Valve actuators in pits and plant rooms have a port for a hand key, used only when the power fails. The port needs a closure that an operator can remove with bare fingers, perhaps wet or gloved, and push back afterwards.
- Port: a round recess 5 mm deep, 24 mm wide at its floor and 24.3 at its mouth, in the flat end of a 34 mm boss.
- A 12 mm shaft ends level with the recess floor and turns at 200 rpm whenever the motor runs. The closure must not touch it.
- Tight under one metre of water.
- The actuator's grease stays behind a separate shaft seal.
- Weather and damp, −28 to 60 °C, for ten years.
- The boss stands 8 mm out of the gear cover, and 5.5 mm out of a raised panel round its foot. Beyond its end there is free room.
- 2,000 a year.

A plug that holds by its own squeeze needs no thread and no tool. I mould it in EPDM, which stands weather and cold and meets no grease here.

Its skirt is 25.2 mm across, 1.2 mm more than the floor of the recess, and this squeeze both seals and holds it. The skirt is hollow, with a wall of 3.1 mm, so it can give way as it is pushed in; a chamfer of 1 mm leads it. It is 4.5 mm long, ends 0.5 mm above the recess floor and surrounds the turning shaft's end without touching it.

The top is a disc 30 mm across and 2 thick. It rests on the boss and stops the plug from going too deep. One metre of water presses on it with only 0.01 N/mm² × 452 mm² = 4.5 N.

A plain skirt traps air. It closes the recess 4 mm before the disc lands, sweeps about 1,800 mm³ and leaves the air about as much again, half of what it had. So 0.1 N/mm² × 452 mm² = 45 N pushes outward, enough to drive a wet plug back out. So the skirt has a groove down its outside below the tab, 2 mm wide and 1.2 deep, from its open end to 1 mm short of the disc. It lets the air out until the last millimetre, where the skirt is whole and seals all round. Pressed home with the tab side last, the plug then has only about 6 N of air behind it. Warming from 20 to 60 °C raises the pressure of this air by 14%, from 0.113 to 0.129 N/mm², and the push to about 13 N; whether the plug stays down wet, and at 60 °C, is to be tried on the first mouldings.

A tab 14 mm wide runs out from the disc and stands 13 mm beyond the boss, enough for a gloved finger and thumb. The cover is only 8 mm behind it, too close for a gloved finger, but the tab is soft: a fingertip at its end bends it out, and then it can be gripped. Pulling it lifts one edge first, so the skirt peels out instead of having to slide all at once.

The model, in FreeCAD:

```python
"""Port cap."""

import FreeCAD as App
import Part
from FreeCAD import Vector


def land(d, z0, z1, start=0, end=0):
    """A length of one diameter in a turned outline, with chamfers (negative in a bore)."""
    return [(d - 2 * start, z0)] * bool(start) + [(d, z0 + abs(start)), (d, z1 - abs(end))] + [(d - 2 * end, z1)] * bool(end)


PORT_D = 34
CAP_D = 24
CAP_DEPTH = 5


def turned(outside, inside):
    """A round solid from its outside and its bore, each as (diameter, z) from the bottom up."""
    points = [Vector(d / 2, 0, z) for d, z in [*outside, *reversed(inside)]]
    profile = Part.Face(Part.makePolygon(points + points[:1]))
    return profile.revolve(Vector(0, 0, 0), Vector(0, 0, 1), 360)


cap = turned(
    land(CAP_D + 1.2, -CAP_DEPTH + 0.5, 0, 1) + land(PORT_D - 4, 0, 2, 0, 1),
    [(CAP_D - 5, -CAP_DEPTH + 0.5), (CAP_D - 5, 0), (0, 0), (0, 2)],
)

# tab to peel it off by
tab_end = PORT_D / 2 + 13
tab = Part.makeBox(14, tab_end, 2, Vector(-7, 0, 0))
corners = [e for e in tab.Edges if e.CenterOfMass.y > tab_end - 0.01 and abs(e.CenterOfMass.z - 1) < 0.01]
tab = tab.makeFillet(5, corners)

# groove that lets the air out until the last millimetre
vent = Part.makeBox(2, 5, CAP_DEPTH - 1, Vector(-1, CAP_D / 2 - 0.6, -CAP_DEPTH))

result = cap.fuse(tab).cut(vent).removeSplitter()
Part.show(result)
```
